The crossbar of an adjustable paint roller frame guides two sliding arms and joins them to the handle. All positions are from its centre, where an M8 shank passes through and is clamped by nuts, with a 13 mm spacer taking their force inside. The arms are 22 mm wide and 6 mm thick and enter from the two ends. With the longest roller their inner ends lie 124.5 mm out. An M6 bolt clamps each arm and must be free to stand anywhere from 115 to 135 mm out. A 122 mm cover of the same section closes the front over the middle, and the arms need 4 mm of free depth under it. Each arm brings 25 N toward the handle, acting 260 mm out. The closed frame is 327 mm wide, which the crossbar may not exceed. It is washed in water, and 30,000 are needed a year.

Two arms that slide, and must not swing about their bolts, call for a channel. Inside it is 22.3 mm wide, 0.3 mm more than the arm, and 5 mm deep. With the cover that makes 10 mm, so a 6 mm arm keeps its 4 mm of room.

The bending moment at the centre is 25 × 260 = 6.5 N m. A 3 mm web and 1.6 mm flanges leave about 48 mm³ of section modulus beside the 8.4 mm shank hole, which gives 135 MPa. Aluminium 6061-T6 yields at about 240 and extrudes well, and anodising protects it from wet storage.

At 295 mm long it stays inside the closed width and still holds 23 mm of each arm with the longest roller. The bolts run in two slots, 6.4 mm wide and 26.4 mm long. The bar is sawn from the extrusion, then drilled and slotted in one set-up so that hole and slots stay in line.

CAD program (FreeCAD, mm):

```python
"""Crossbar."""

import FreeCAD as App
import Part
from FreeCAD import Vector

CHANNEL_W, CHANNEL_D, WEB, FLANGE = 25.5, 8, 3, 1.6
CHANNEL_R, ROOT_R = 0.4, 0.2  # the inside corners clear the arm's edges
CROSSBAR_L = 295
SHANK_HOLE = 8.4  # clearance for M8
BOLT_X, BOLT_TRAVEL, BOLT_SLOT = 115, 20, 6.4  # each clamp bolt runs outward in a slot of the crossbar's web


def channel(length):
    """The extruded profile, its flange tips on y = 0."""
    outer, inner = CHANNEL_W / 2, CHANNEL_W / 2 - FLANGE
    points = [
        (0, -outer),
        (CHANNEL_D, -outer),
        (CHANNEL_D, outer),
        (0, outer),
        (0, inner),
        (CHANNEL_D - WEB, inner),
        (CHANNEL_D - WEB, -inner),
        (0, -inner),
        (0, -outer),
    ]
    profile = Part.makePolygon([Vector(-length / 2, y, z) for y, z in points])
    bar = Part.Face(profile).extrude(Vector(length, 0, 0))

    def long_edges(shape):
        return [e for e in shape.Edges if abs(e.BoundBox.XLength - length) < 0.01]

    def on_outside(edge):
        y = edge.CenterOfMass.y
        return y < 0.01 or y > CHANNEL_D - 0.01

    bar = bar.makeFillet(ROOT_R, [e for e in long_edges(bar) if not on_outside(e)])
    bar = bar.makeFillet(CHANNEL_R, [e for e in long_edges(bar) if on_outside(e)])
    return bar.cut(Part.makeCylinder(SHANK_HOLE / 2, CHANNEL_D, Vector(0, 0, 0), Vector(0, 1, 0)))


def slot(x):
    """A bolt slot along X, centred on x."""
    r = BOLT_SLOT / 2
    left, right = x - BOLT_TRAVEL / 2, x + BOLT_TRAVEL / 2
    outline = Part.Wire([
        Part.LineSegment(Vector(left, 0, -r), Vector(right, 0, -r)).toShape(),
        Part.Arc(Vector(right, 0, -r), Vector(right + r, 0, 0), Vector(right, 0, r)).toShape(),
        Part.LineSegment(Vector(right, 0, r), Vector(left, 0, r)).toShape(),
        Part.Arc(Vector(left, 0, r), Vector(left - r, 0, 0), Vector(left, 0, -r)).toShape(),
    ])
    return Part.Face(outline).extrude(Vector(0, CHANNEL_D, 0))


slots = [slot(-BOLT_X - BOLT_TRAVEL / 2), slot(BOLT_X + BOLT_TRAVEL / 2)]
crossbar = channel(CROSSBAR_L).cut(slots)

result = crossbar
Part.show(result)
```
